- Carries the identity of an aircraft pod, where a mechanic standing at its left side can read it.
- It sits on the pod's upper skin, a cylinder of 275 mm outside radius. Its centre is at station 1,050 mm, 50 degrees above the left waterline.
- One flush rivet head lies under the centre. The nearest other row runs along the pod, with its heads ending 33 mm below the centre; stay within 30 mm of the centre round the barrel.
- The skin under it is structural and sealed.
- Load: airflow, and 18 g on its own mass, factor included.
- Rain, -30 to +40 C.
- Needed: 4 a year.

A plate on a sealed structural skin should need no holes, so this one is plain and is glued on. It is 1 mm 6061-T6, 44 mm along the pod and 50 mm round it, which keeps it 5 mm inside the room allowed on each side.

It is cut flat and rolled to an inside radius of 275.1 mm. That leaves 0.1 mm for adhesive on the 275 mm skin, and the plate doesn't have to be held down against its own spring while the glue sets.

Its mass is 44 x 50 x 1 mm x 2.7 g/cm3 = 6 g. At 18 g it pulls with about 1 N on 2,200 mm2 of adhesive.

A blank plate would carry no identity, so four engraved lines give the pod's name, part number and serial number. The letters are just over 4 mm high and read along the pod from front to rear, with their tops towards its crown, so they stand upright to a mechanic at its left side. They are engraved 0.2 mm deep while the plate is flat, which leaves 0.8 mm of metal under them, and filled with white paint that stands out from the plate's dark grey.

The noughts in the program only hold the numbers' places. Each pod's own part number and serial number are typed in there before its plate is engraved.

The part in CadQuery (millimetres):

```python
"""Data plate.

The origin is on the pod's axis at the plate's station. x runs out through the plate's centre, which on the pod is turned 50 degrees up from the left waterline; z runs forward.
"""

from math import cos, degrees, radians, sin
import cadquery as cq

R = 275
PLATE_SIZE = (44, 50)
LINES = {15: "SENSOR", 5: "TEST POD", -5: "PN 000000", -15: "SN 0000"}  # by height from the plate's centre; type each pod's own numbers over the noughts
FONT_SIZE, ENGRAVING = 6, 0.2  # capitals come out just over 4 high


def polar(r, angle):
    return (r * cos(radians(angle)), r * sin(radians(angle)))


def arc_angle(length):
    """Degrees that a length takes up round the barrel."""
    return degrees(length / R)


def rolled(outside, t, first, last):
    """The section of a rolled sheet."""
    inside, middle = outside - t, (first + last) / 2
    return (
        cq.Workplane("XY")
        .moveTo(*polar(outside, first))
        .threePointArc(polar(outside, middle), polar(outside, last))
        .lineTo(*polar(inside, last))
        .threePointArc(polar(inside, middle), polar(inside, first))
        .close()
    )


part = rolled(R + 1.1, 1, -arc_angle(PLATE_SIZE[1] / 2), arc_angle(PLATE_SIZE[1] / 2)).extrude(PLATE_SIZE[0] / 2, both=True)

barrel = (
    cq.Workplane("XY")
    .circle(R + 1.1 - ENGRAVING)
    .extrude(PLATE_SIZE[0] / 2, both=True)
    .rotate((0, 0, 0), (0, 0, 1), 180)
)

text_plane = cq.Plane((R, 0, 0), (0, 0, -1), (1, 0, 0))  # reads aft, with its top towards the pod's crown
for height, line in LINES.items():
    lettering = cq.Workplane(text_plane).center(0, height).text(line, FONT_SIZE, 2, combine=False)
    part = part.cut(lettering.cut(barrel))  # an even depth on the curve

result = part
```
